This conductor takes 250 A from the supply lug to the fixed contact tip of one breaker pole. In a 20 kA fault its own current must help to throw the moving arm open. From the tip, the arm's current runs straight down.

Datum: centre of the M8 terminal hole, on the lug's face.

- Lug: up to 25 mm wide, comes from above and ends up to 12.5 mm below the hole. The case ends 12.5 mm above the hole.
- Base seat: 20.4 mm wide, 4 mm behind the lug's face, with a bore for an M4 screw from behind, 10.3 mm down.
- Fixed tip: 10 mm wide, 8 mm high, centred 37 mm down; its back lies 9.5 mm behind the datum.
- Arc runner: a 12 mm wide foot on the same plane, from 32.8 to 27.8 mm down.
- Chamber: 27 mm wide, floor 21.5 mm behind, from 15.7 to 48.3 mm down.

The terminal may rise 80 K in 40 °C air. Three per breaker, 90,000 a year.

A strap that came straight down to the tip would have no current opposing the arm's. So this one steps back to the chamber's floor, runs down past the tip, turns round and climbs to it. The climbing current opposes the current going down the arm, and the two push apart.

The 12 mm between tip and floor sets the section: two legs of 4 mm and a 4 mm gap for an insulating packer that props the tip. At 20 × 4 mm the copper carries 3.1 A/mm² away from the holes. The 72 mm from bolt to tip makes about 16 µΩ, or 1 W at 250 A.

Soft copper bar bends to the 2 mm inner radius that this gap needs. The front leg is straight from just below the tip and runs on past it to carry the arc runner. The pad has an 8.5 mm hole and an M4 thread. Silver plating keeps the lug's joint from oxidising.

The part in FreeCAD (millimetres):

```python
"""Line strap. It turns back under the fixed tip, so that the current's loop throws the arm open and the arc into the chute.

x runs back from the case's front, y up from its lower end, z across the strap.
The brief's datum lies at x = 57, y = 162.5, z = 0.
"""

import FreeCAD as App
import Part
from FreeCAD import Vector

HEIGHT = 175
FLOOR = 78.5
STRAP_W, STRAP_T, PAD, PAD_END, BOLT_Z = 20, 4, 57, 1, 12.5  # pads with M8 bolts, for bars and lugs to 25 wide and 12.5 past the hole
PAD_BACK = PAD + STRAP_T
PAD_SCREW_Z = 22.8
RISER_Z = 142.8
RETURN_Z = 117.2
RETURN_END = 135
TIP_SEAT = FLOOR - 3 * STRAP_T


def strip(thickness, radius, *points):
    """The section of a bent strip, from its middle line and inner bend radius."""
    middle = radius + thickness / 2
    edges, starts, ends = [], [], []
    for side in (thickness / 2, -thickness / 2):
        along = (points[1] - points[0]).normalize()
        at = points[0] + Vector(-along.y, along.x, 0) * side
        starts.append(at)
        for before, corner, after in zip(points, points[1:], points[2:]):
            # square bends, to the left (turn = 1) or to the right (turn = -1)
            u = (corner - before).normalize()
            v = (after - corner).normalize()
            turn = u.cross(v).z
            centre = corner + (v - u) * middle
            r = middle - side * turn
            bend_start = centre - v * r
            bend_middle = centre + (u - v).normalize() * r
            bend_end = centre + u * r
            if at.distanceToPoint(bend_start) > 1e-6:  # a U-bend has no straight between its corners
                edges.append(Part.LineSegment(at, bend_start).toShape())
            edges.append(Part.Arc(bend_start, bend_middle, bend_end).toShape())
            at = bend_end
        along = (points[-1] - points[-2]).normalize()
        end = points[-1] + Vector(-along.y, along.x, 0) * side
        edges.append(Part.LineSegment(at, end).toShape())
        ends.append(end)
    edges.append(Part.LineSegment(*starts).toShape())
    edges.append(Part.LineSegment(*ends).toShape())
    return Part.Face(Part.Wire(Part.sortEdges(edges)[0]))


def drill_x(x, y, z, diameter, depth=20):
    return Part.makeCylinder(diameter / 2, depth, Vector(x - depth / 2, y, z), Vector(1, 0, 0))


LINE_PATH = [Vector(y - STRAP_T / 2, z, 0) for y, z in ((PAD_BACK, HEIGHT - PAD_END), (PAD_BACK, RISER_Z), (FLOOR, RISER_Z), (FLOOR, RETURN_Z),
                                                        (TIP_SEAT + STRAP_T, RETURN_Z), (TIP_SEAT + STRAP_T, RETURN_END))]

section = strip(STRAP_T, STRAP_T / 2, *LINE_PATH)
strap = section.translated(Vector(0, 0, -STRAP_W / 2)).extrude(Vector(0, 0, STRAP_W))
strap = strap.cut(drill_x(PAD, HEIGHT - BOLT_Z, 0, 8.5))
strap = strap.cut(drill_x(PAD, HEIGHT - PAD_SCREW_Z, 0, 4))

result = strap.removeSplitter()
Part.show(result)
```
